Closes the rear of a servo motor and carries its brake, rear bearing and resolver. Datum: motor axis and front joint face (z = 0, rearward positive; y up).

- Frame: bore 77, free for 8 mm ahead of the joint, up to the stator's stack, but for the Ø71 winding head, which ends at z 2 save for its duct at 260°; M3 threads at (±38.7, ±20.7); 2 mm dowel at (18, 38.5).
- Brake: Ø67, rear face at z 29.8, three M3 threads on radius 29.5 at −10°, 110°, 230°.
- Bearing 6002 (Ø32) at z 30.1 to 39.1: must float, 124 N radial; 2 mm wave washer behind.
- Resolver: Ø37 from z 43; Ø40 rim at z 49.5, clamped by three M3 on radius 23.5 at 60°, 180°, 300°.
- Rear cover: bore 74, face at z 23, M3 at (±25, 36.5) and (±20.4, −38.5).
- Cable cap: flat at y 41, centred on z 12; two M2.5 at x ±10.6, z 13.5.
- Wires pass the brake at 80° and 260°, through cuts in its rim 19.2 wide and 27.5 from the axis; at 260° they run in the stator's plastic duct, 18.3 wide, which with its sockets lies 27.9 to 33.1 from the axis and reaches z 34.5; an M4 earth screw needs bare metal.
- M5 heads (Ø8.5) pass at (±35.4, ±35.4).
- Within 84 mm square; splash-tight; 107 °C; 12,000 a year.

Five seats, two sealed joints and a cable outlet in one piece, 12,000 times a year, call for a die casting in A380, machined only where something fits.

The front spigot (76.96), brake recess (67.2) and bearing seat (32.02) all open forward, so they can be turned in one chucking and the bearing runs true to the frame. The resolver's 37.03 seat opens rearward. The bearing seat is 0.02 over size, so the ring floats.

Both spigots carry a groove 1.25 deep below the mating bore, which squeezes a 1.5 mm O-ring by 17 %.

The die parts at the back of thin ears, 3 mm behind the joint, which take the frame screws. The upper block is 28.8 mm to each side, so the M5 heads pass with 2.3 mm to spare. Core pins hollow the blocks beside the cover's screws, to avoid thick metal. Two ways through the rear wall pass the wires. The earth pad is spot-faced and masked from paint.

The part in FreeCAD (millimetres):

```python
"""Middle housing. Here z runs rearward from the motor's flange face: the front joint face, the brief's z = 0, is at z = 79.5."""

import FreeCAD as App
import Part
from FreeCAD import Vector
from math import asin, cos, degrees, radians, sin, sqrt, tan

STOCK = 0.5  # machining stock
DRAFT = 1
CORE_DRAFT = 2
CORE_EDGE = 0.8  # radius at the corners of the two wire ways
LEAD_IN = 0.5
FLANGE = 84
HALF = FLANGE / 2
FRAME_END = 79.5
BARREL_R = 41
PAD = 24
PAD_EDGE = 1.2
PAD_ROOT = 1.5
RIB_T = 3
RIB_ROOT = 0.01  # the rib meets the earth boss in a all but sharp corner, which the draft opens
TIE_AT = (38.7, 20.7)
DOWEL_AT = (18, 38.5)
DOWEL_D = 2
DOWEL_HOLE_L = 4
M3_CLEAR, M3_THREAD, M3_DRILL = 3.4, 8, 10
REAR_BEARING, REAR_BEARING_Z = (15, 32, 9), 109.6
REAR_SEAT_D = REAR_BEARING[1] + 0.02  # this bearing floats
WAVE_GAP = 2
CORD_GROOVE_W = 2
CORD_GROOVE_H = 1.25
STATOR_D = 77
BRAKE_D = 67
BRAKE_BOLT_R = 29.5
BRAKE_TURN = -10  # the brake, its two wire ways and the stator's duct stand turned by so much
WAY_W = 19.2
WAY_Y = 27.5
BRAKE_END = 109.3
BRAKE_MOUNT_ANGLE = 0
EAR_END, MIDDLE_END = 82.5, 102.5
SIDE_PAD, BLOCK = 17, 28.8
SCALLOP_D = 6.8  # it runs out at the rear instead of ending round
BLOCK_CORES = [(19.2, 36.6, 5.6, 19), (15, -37.7, 4.8, 16.5)]  # x, y, diameter, depth
MIDDLE_PADS = (SIDE_PAD, BLOCK, SIDE_PAD, PAD)
UPPER_SCREW_AT, LOWER_SCREW_AT = (25, 36.5), (20.4, -38.5)
SPIGOT_Z, SPIGOT_PLAY, MIDDLE_BORE_R = 72.4, 0.04, 35.9  # the spigot stops 1 clear of the stack
FRONT_CORD_Z, REAR_CORD_Z, REAR_SPIGOT_D, COVER_PLAY = 77, 110.3, 74, 0.16
MIDDLE_FLOOR, WALL_END, BRAKE_PLAY = 107.8, 112.8, 0.2
REAR_BOSS_R, REAR_NECK_D = 22.5, 27
WIRE_WAY_R, WIRE_WAY_PLAY = 34.6, 0.2
CLAMP_SCREW_R, CLAMP_ANGLE, CLAMP_BOSS_D = 23.5, 60, 7.5
EARTH_R, EARTH_ANGLE, EARTH_BOSS_D, EARTH_PAD_D, EARTH_Z = 30, 150, 9.5, 12, 122
EARTH_THREAD = 8
EARTH_DRILL = 9.7
RESOLVER_D = 37
RESOLVER_Z = 122.5
RESOLVER_RIM_D, RESOLVER_RIM_Z, RESOLVER_RIM_T = 40, 129, 1.5
RESOLVER_SEAT_BORE = 37.03
CLAMP_BITE = 0.1
RESOLVER_FLOOR, RIM_SEAT_D = RESOLVER_Z - 0.3, RESOLVER_RIM_D + 0.4
REAR_BOSS_END = RESOLVER_RIM_Z + RESOLVER_RIM_T - CLAMP_BITE
OUTLET_Z = 91.5
OUTLET_SCREW_AT = (10.6, 1.5)
OUTLET_SEAT = 41
OUTLET_WAY, OUTLET_WAY_AT, OUTLET_WAY_R = (14, 10), 3.6, 3
OUTLET_LAND_W = 27
OUTLET_THREAD = 4.9
OUTLET_DRILL = 5.9
ORIGIN, X_AXIS, Z_AXIS = Vector(0, 0, 0), Vector(1, 0, 0), Vector(0, 0, 1)


def slope(angle):
    return tan(radians(angle))


def polar(radius, angle):
    return radius * cos(radians(angle)), radius * sin(radians(angle))


def corners(x, y):
    return [(x, y), (-x, y), (-x, -y), (x, -y)]


def circle_of(radius, count, start=0):
    return [polar(radius, start + 360 * k / count) for k in range(count)]


def turned(point, angle):
    p = App.Rotation(Z_AXIS, angle).multVec(Vector(point[0], point[1], 0))
    return p.x, p.y


TIE_HOLES = corners(*TIE_AT)
COVER_HOLES = [(side * x, y) for x, y in (UPPER_SCREW_AT, LOWER_SCREW_AT) for side in (1, -1)]
BRAKE_MOUNT_HOLES = circle_of(BRAKE_BOLT_R, 3, BRAKE_MOUNT_ANGLE)
BRAKE_SCREW_HOLES = [turned(hole, BRAKE_TURN) for hole in BRAKE_MOUNT_HOLES]
CLAMP_HOLES = circle_of(CLAMP_SCREW_R, 3, CLAMP_ANGLE)
EARTH_HOLE = polar(EARTH_R, EARTH_ANGLE)
OUTLET_HOLES = [(side * OUTLET_SCREW_AT[0], OUTLET_SCREW_AT[1]) for side in (1, -1)]
REAR_BEARING_END = REAR_BEARING_Z + REAR_BEARING[2]
OUTLET_PLANE = App.Placement(Vector(0, OUTLET_SEAT, OUTLET_Z), App.Rotation(Vector(0, 1, 1), 180))  # x to -x, y to z, z to y


def outline(arcs, z, inset=0):
    """A closed wire at z through arcs (x, y, radius, start, end), joined by lines. Clockwise arcs are hollow: an inset widens them."""
    points = []
    for x, y, radius, start, end in arcs:
        r = radius + inset if end < start else radius - inset
        arc = []
        for angle in (start, (start + end) / 2, end):
            dx, dy = polar(r, angle)
            arc.append(Vector(x + dx, y + dy, z))
        points.append(arc)
    edges = []
    for (first, middle, last), following in zip(points, points[1:] + points[:1]):
        edges.append(Part.Arc(first, middle, last).toShape())
        if last.distanceToPoint(following[0]) > 1e-6:
            edges.append(Part.makeLine(last, following[0]))
    return Part.Wire(edges)


def drafted(arcs, z, length, taper):
    """The outline, laid at z and extruded with draft; a negative length goes toward the flange."""
    return Part.makeLoft([outline(arcs, z), outline(arcs, z + length, abs(length) * slope(taper))], True, True)


def revolved(*points):
    """A section of (radius, z) points, revolved about Z. The seam is at -x, where a clamp boss covers it."""
    section = [Vector(-r, 0, z) for r, z in points]
    return Part.Face(Part.makePolygon(section + section[:1])).revolve(ORIGIN, Z_AXIS, 360)


def drilling(diameter, depth, thread=0, thread_depth=0):
    """A blind hole below z = 0 that ends in the drill's point; a thread is drawn at its major diameter."""
    r = diameter / 2
    mouth = [(thread / 2, 0), (thread / 2, -thread_depth), (r, -thread_depth)] if thread else [(r, 0)]
    return revolved((0, 0), *mouth, (r, -depth), (0, -depth - r / slope(70)))


def rounded_rectangle(width, height, radius, x, y):
    a, b = width / 2 - radius, height / 2 - radius
    return [(x + a, y + b, radius, 0, 90), (x - a, y + b, radius, 90, 180),
            (x - a, y - b, radius, 180, 270), (x + a, y - b, radius, 270, 360)]


def padded_barrel(half, pads, barrel, edge=PAD_EDGE, root=PAD_ROOT):
    """The body's outline: a round barrel with four flat pads (half widths: side, top, side, bottom)."""
    reach = barrel + root
    angles = [degrees(asin((pad + root) / reach)) for pad in pads]
    arcs = []
    for k, pad in enumerate(pads):
        x, angle, following = sqrt(reach ** 2 - (pad + root) ** 2), angles[k], angles[(k + 1) % 4]
        for centre, radius, start, end in [
            ((x, -pad - root), root, 180 - angle, 90),
            ((half - edge, edge - pad), edge, -90, 0),
            ((half - edge, pad - edge), edge, 0, 90),
            ((x, pad + root), root, 270, 180 + angle),
            ((0, 0), barrel, angle, 90 - following),
        ]:
            arcs.append((*turned(centre, 90 * k), radius, start + 90 * k, end + 90 * k))
    return arcs


def earth_boss():
    """The outline of the earth boss and its rib, on the x axis; the rib's round end is buried in the rear boss."""
    r, t = EARTH_BOSS_D / 2, RIB_T / 2
    y = t + RIB_ROOT
    x = EARTH_R - sqrt((r + RIB_ROOT) ** 2 - y ** 2)
    angle = degrees(asin(y / (r + RIB_ROOT)))
    return [(EARTH_R - EARTH_BOSS_D + t, 0, t, 90, 270), (x, -y, RIB_ROOT, 90, angle),
            (EARTH_R, 0, r, 180 + angle, 540 - angle), (x, y, RIB_ROOT, -angle, -90)]


def wire_way():
    """The outline of a wire way, on the x axis."""
    x, y = WAY_Y - WIRE_WAY_PLAY + CORE_EDGE, WAY_W / 2 + WIRE_WAY_PLAY - CORE_EDGE
    reach = WIRE_WAY_R - CORE_EDGE
    outer, angle = sqrt(reach ** 2 - y ** 2), degrees(asin(y / reach))
    return [(x, -y, CORE_EDGE, 180, 270), (outer, -y, CORE_EDGE, -90, -angle), (0, 0, WIRE_WAY_R, -angle, angle),
            (outer, y, CORE_EDGE, angle, 90), (x, y, CORE_EDGE, 90, 180)]


def cord_groove(diameter, z):
    """The groove for an O-ring of 1.5 mm cord in a spigot."""
    root, w = diameter / 2 - CORD_GROOVE_H, CORD_GROOVE_W / 2
    return revolved((root, z - w), (diameter / 2 + 1, z - w), (diameter / 2 + 1, z + w), (root, z + w))


def middle_housing_casting():
    """The middle housing as cast; the die parts at the back of the ears."""
    front, rear = FRAME_END - STOCK, MIDDLE_END + STOCK
    lip, wall, boss_end = SPIGOT_Z - STOCK, WALL_END, REAR_BOSS_END + STOCK
    spigot, rear_spigot = STATOR_D / 2 + STOCK, REAR_SPIGOT_D / 2 + STOCK
    floor_r = MIDDLE_BORE_R - (MIDDLE_FLOOR - lip) * slope(1.8)
    recess, seat, neck, resolver = BRAKE_D / 2 - STOCK, REAR_BEARING[1] / 2 - STOCK, REAR_NECK_D / 2 - STOCK, RESOLVER_D / 2 - STOCK
    washer, resolver_floor = REAR_BEARING_END + WAVE_GAP - STOCK, RESOLVER_FLOOR + STOCK
    ears = drafted(padded_barrel(HALF, [PAD] * 4, BARREL_R), EAR_END, front - EAR_END, DRAFT)
    body = drafted(padded_barrel(HALF, MIDDLE_PADS, BARREL_R), EAR_END, rear - EAR_END, DRAFT)
    # the outlet block's rounded shoulders
    block = rounded_rectangle(2 * BLOCK, HALF / 2, PAD_EDGE, 0, HALF * 3 / 4)
    shoulders = drafted(block, EAR_END, -PAD_EDGE, DRAFT)
    shoulders = shoulders.makeFillet(1, [e for e in shoulders.Edges if e.CenterOfMass.z < EAR_END - PAD_EDGE + 0.01])
    casting = ears.fuse([body, shoulders]).removeSplitter()
    scallops = []  # room for the screws' heads and the key
    for x, y in TIE_HOLES:
        scallop = Part.makeCone(SCALLOP_D / 2, SCALLOP_D / 2 + 0.6, rear - EAR_END)
        scallops.append(scallop.rotated(ORIGIN, Z_AXIS, 0 if x > 0 else 180).translated(Vector(x, y, EAR_END)))
    casting = casting.cut(scallops)
    # Both spigots and the boss for rear bearing and resolver
    bosses = [revolved(
        (0, lip), (spigot, lip), (spigot + 0.2, front - STOCK), (spigot + 0.7, front), (rear_spigot + 0.7, rear), (rear_spigot + 0.2, rear + STOCK),
        (rear_spigot, wall), (REAR_BOSS_R + 1.6, wall),
        (REAR_BOSS_R + 0.6, wall + 1), (REAR_BOSS_R, boss_end), (0, boss_end))]
    clamp_boss = Part.makeCone(CLAMP_BOSS_D / 2 + 0.6, CLAMP_BOSS_D / 2, boss_end - wall, Vector(-CLAMP_SCREW_R, 0, wall))
    for k in range(3):
        bosses.append(clamp_boss.rotated(ORIGIN, Z_AXIS, CLAMP_ANGLE + 180 + 120 * k))
    bosses.append(drafted(earth_boss(), wall, EARTH_Z + STOCK - wall, CORE_DRAFT).rotated(ORIGIN, Z_AXIS, EARTH_ANGLE))
    casting = casting.fuse(bosses).removeSplitter()
    pins = []
    for x, y, d, depth in BLOCK_CORES:  # pins take the mass out of the blocks
        for side in (1, -1):
            pin = Part.makeCone(d / 2 - 0.6, d / 2, depth, Vector(side * x, y, rear - depth))
            pins.append(pin.makeFillet(1, [e for e in pin.Edges if e.CenterOfMass.z < rear - depth + 0.01]))
    casting = casting.cut(pins)
    casting = casting.cut(revolved(
        (0, lip), (MIDDLE_BORE_R, lip), (floor_r, MIDDLE_FLOOR), (recess + 0.1, MIDDLE_FLOOR), (recess, BRAKE_END - STOCK),
        (seat + 0.2, BRAKE_END - STOCK), (seat - 0.4, washer - STOCK), (seat - 0.9, washer), (neck, washer), (neck - 0.2, resolver_floor),
        (resolver - 0.2, resolver_floor), (resolver + 0.2, boss_end), (0, boss_end)))
    # the leads pass above the brake, the stator's duct below
    way = drafted(wire_way(), MIDDLE_FLOOR, wall - MIDDLE_FLOOR, CORE_DRAFT)
    return casting.cut([way.rotated(ORIGIN, Z_AXIS, angle + BRAKE_TURN) for angle in (90, 270)])


spigot, rear_spigot, c = (STATOR_D - SPIGOT_PLAY) / 2, (REAR_SPIGOT_D - COVER_PLAY) / 2, LEAD_IN
recess, seat, neck, resolver = (BRAKE_D + BRAKE_PLAY) / 2, REAR_SEAT_D / 2, REAR_NECK_D / 2, RESOLVER_SEAT_BORE / 2
washer = REAR_BEARING_END + WAVE_GAP
housing = middle_housing_casting()

# Joint faces and spigots with their O-ring grooves
housing = housing.cut(revolved(
    (0, SPIGOT_Z - 5), (FLANGE, SPIGOT_Z - 5), (FLANGE, FRAME_END), (spigot, FRAME_END), (spigot, SPIGOT_Z + c), (spigot - c, SPIGOT_Z), (0, SPIGOT_Z)))
housing = housing.cut(revolved(
    (FLANGE, MIDDLE_END), (FLANGE, WALL_END + 1), (rear_spigot - c - 1, WALL_END + 1), (rear_spigot, WALL_END - c), (rear_spigot, MIDDLE_END)))
housing = housing.cut([cord_groove(STATOR_D, FRONT_CORD_Z), cord_groove(REAR_SPIGOT_D, REAR_CORD_Z)])

# Seats of brake, 6002 bearing and size 15 resolver
housing = housing.cut(revolved(
    (0, MIDDLE_FLOOR - 1), (recess, MIDDLE_FLOOR - 1), (recess, BRAKE_END), (seat + c, BRAKE_END), (seat, BRAKE_END + c), (seat, washer),
    (neck, washer), (neck, RESOLVER_FLOOR), (resolver, RESOLVER_FLOOR), (resolver, RESOLVER_RIM_Z - c), (resolver + c, RESOLVER_RIM_Z),
    (RIM_SEAT_D / 2, RESOLVER_RIM_Z), (RIM_SEAT_D / 2, REAR_BOSS_END), (HALF, REAR_BOSS_END), (HALF, REAR_BOSS_END + 5), (0, REAR_BOSS_END + 5)))

holes = [Part.makeCylinder(M3_CLEAR / 2, EAR_END - FRAME_END, Vector(x, y, FRAME_END)) for x, y in TIE_HOLES]
holes += [Part.makeCylinder(M3_CLEAR / 2, WALL_END - BRAKE_END, Vector(x, y, BRAKE_END)) for x, y in BRAKE_SCREW_HOLES]
for x, y, z in [(x, y, MIDDLE_END) for x, y in COVER_HOLES] + [(x, y, REAR_BOSS_END) for x, y in CLAMP_HOLES]:
    holes.append(drilling(2.5, M3_DRILL, 3, M3_THREAD).translated(Vector(x, y, z)))
housing = housing.cut(holes)

# the earth lug's pad is spot-faced, and masked for painting
earth = Vector(*EARTH_HOLE, EARTH_Z)
housing = housing.cut(Part.makeCylinder(EARTH_PAD_D / 2, 2 * STOCK, earth))
housing = housing.cut(drilling(3.3, EARTH_DRILL, 4, EARTH_THREAD).translated(earth))
dowel_hole = drilling(DOWEL_D + 0.2, DOWEL_HOLE_L).rotated(ORIGIN, X_AXIS, 180)
housing = housing.cut(dowel_hole.translated(Vector(*DOWEL_AT, FRAME_END)))

# Seat, way and threads of the lead outlet
housing = housing.cut(Part.makeBox(
    OUTLET_LAND_W, 2 * (HALF - OUTLET_SEAT), FLANGE, Vector(-OUTLET_LAND_W / 2, OUTLET_SEAT, OUTLET_Z - FLANGE / 2)))
outlet_way = Part.Face(outline(rounded_rectangle(*OUTLET_WAY, OUTLET_WAY_R, 0, OUTLET_WAY_AT), 0)).extrude(Vector(0, 0, -9))
housing = housing.cut(outlet_way.transformed(OUTLET_PLANE.toMatrix()))
housing = housing.cut([
    drilling(2.05, OUTLET_DRILL, 2.5, OUTLET_THREAD).translated(Vector(x, y, 0)).transformed(OUTLET_PLANE.toMatrix())
    for x, y in OUTLET_HOLES])

result = housing.removeSplitter()
Part.show(result)
```
